- Closes the battery pack of a toy quadcopter. Once shut, the pack must never be opened by the owner.
- Datum: the tray's rim, z up; y = 0 at the nose, which enters the bay first.
- Tray: ABS, 38.4 x 66.7 mm outside, corner radius 1.65 mm, wall 1.1 mm.
- Bay roof: 1.2 mm above the rim; the nose must not catch on its edge.
- Plug in the nose: top flush with the rim, 10 mm wide, back at y 5.4; its flange is 13 mm wide at y 1.2 to 2.3. Plugging in pushes it back.
- Pouch cell: 35 mm wide, from y 8.1 to 65.1, long edges rounded to 2.5 mm, top 1 mm below the rim, under a 1.5 mm foam pad. Its protection board starts at y 6.5 and reaches up to z -7.4. Nothing hard may touch the pouch.
- Made 100,000 times a year.

ABS on ABS can be solvent cemented, which shuts the pack for good without screws, so the lid is an ABS injection moulding.

With 1.2 mm under the roof, the plate is 1 mm thick and clears by 0.2 mm. Its nose is bevelled over 1 mm, 0.6 mm deep, to ride under the roof's edge.

A lip 0.8 mm deep fits inside the tray's wall with less than 0.1 mm of play a side. It locates the lid and gives the cement a lap as well as the rim. It is interrupted for 13.4 mm at the nose, where the plug's flange comes up to the rim.

Across the tail there is no lip, for the 33.8 mm between its two sides. It would reach 0.7 mm over the end of the pouch and only 0.2 mm above it, so a 10 mm cell that swells by 2% with age would press on a hard edge. The cement has only the 1.1 mm wide rim there. The two sides still locate the lid by their ends, and stay 0.8 mm clear of the pouch's rounded edges.

The plug needs backing when the pack is pushed home. A rib 10 mm wide and 7.2 mm deep stands just behind it at y 6.15. It ends 0.2 mm above the protection board and stays over 1 mm from the pouch. The flat underside presses the foam pad by 0.5 mm, which holds the cell down.

The part in FreeCAD (millimetres):

```python
"""Battery lid. The tray's rim is at z = -5.7 here, and the nose at y = -20."""

import math

import FreeCAD as App
import Part
from FreeCAD import Vector

WALL = 1.0
TRAY_W = 38.4
TRAY_FRONT = -20
TRAY_END = 46.7
TRAY_TOP = -5.7
TRAY_WALL = 1.1
TRAY_R = 1.5 * TRAY_WALL  # outside radius of its corners, which leaves half a wall inside
CELL_LOW = -16.7
CONTACT_W = 10
PLUG_L = 5.4
NOSE_LEAD = 1
BAY_LEAD = (1.6, 0.6)


def tan(degrees):
    return math.tan(math.radians(degrees))


def rectangle(x, y, z, radius=0):
    """The outline of a rectangle, x by y, centred on the z axis at the height z."""
    a, b = x / 2 - radius, y / 2 - radius
    corners = [Vector(a, b, z), Vector(-a, b, z), Vector(-a, -b, z), Vector(a, -b, z)]
    if not radius:
        return Part.makePolygon(corners + corners[:1])
    arcs = [Part.makeCircle(radius, c, Vector(0, 0, 1), 90 * i, 90 * i + 90) for i, c in enumerate(corners)]
    edges = []
    for arc, following in zip(arcs, arcs[1:] + arcs[:1]):
        edges += [arc, Part.makeLine(arc.Vertexes[-1].Point, following.Vertexes[0].Point)]
    return Part.Wire(edges)


def Rib(x, y, tip, root, draft, radius=0):
    """A drafted block, x by y at the height tip and widening toward the height root."""
    grow = abs(root - tip) * tan(draft)
    sections = []
    for z, g in sorted([(tip, 0), (root, grow)]):
        sections.append(rectangle(x + 2 * g, y + 2 * g, z, radius + g if radius else 0))
    return Part.makeLoft(sections, True, True)


length, middle, deep = TRAY_END - TRAY_FRONT, (TRAY_END + TRAY_FRONT) / 2, BAY_LEAD[1]

# locates it, and gives the cement a lap all round but at the plug and the tail
lip = Rib(TRAY_W - 2 * TRAY_WALL - 0.16, length - 2 * TRAY_WALL - 0.16, TRAY_TOP - 0.8, TRAY_TOP, 2, 0.6)
lip.translate(Vector(0, middle, 0))
# runs out through the tail, where a lip would reach over the pouch
inside = Rib(TRAY_W - 4 * TRAY_WALL - 0.2, length - 2 * TRAY_WALL - 0.2, TRAY_TOP, TRAY_TOP - 1, 2)
inside.translate(Vector(0, middle + TRAY_WALL, 0))
gap = Rib(CONTACT_W + 3.4, 6, TRAY_TOP, TRAY_TOP - 1, 2)
gap.translate(Vector(0, TRAY_FRONT, 0))
lip = lip.cut(inside).cut(gap)

inset = WALL * tan(3)
lid = Rib(TRAY_W - 2 * inset, length - 2 * inset, TRAY_TOP + WALL, TRAY_TOP, 3, TRAY_R - inset)
lid.translate(Vector(0, middle, 0))
lead = Part.makePolygon([  # lead-in of the nose
    Vector(-TRAY_W, TRAY_FRONT, TRAY_TOP + WALL - deep),
    Vector(-TRAY_W, TRAY_FRONT + NOSE_LEAD, TRAY_TOP + WALL),
    Vector(-TRAY_W, TRAY_FRONT, TRAY_TOP + WALL),
    Vector(-TRAY_W, TRAY_FRONT, TRAY_TOP + WALL - deep),
])
lid = lid.cut(Part.Face(lead).extrude(Vector(2 * TRAY_W, 0, 0)))

# backs the plug, and keeps it off the pouch
back = Rib(CONTACT_W, 1.1, CELL_LOW + 3.8, TRAY_TOP, 0.55)
back.translate(Vector(0, TRAY_FRONT + PLUG_L + 0.75, 0))

result = lid.fuse([lip, back]).removeSplitter()
Part.show(result)
```
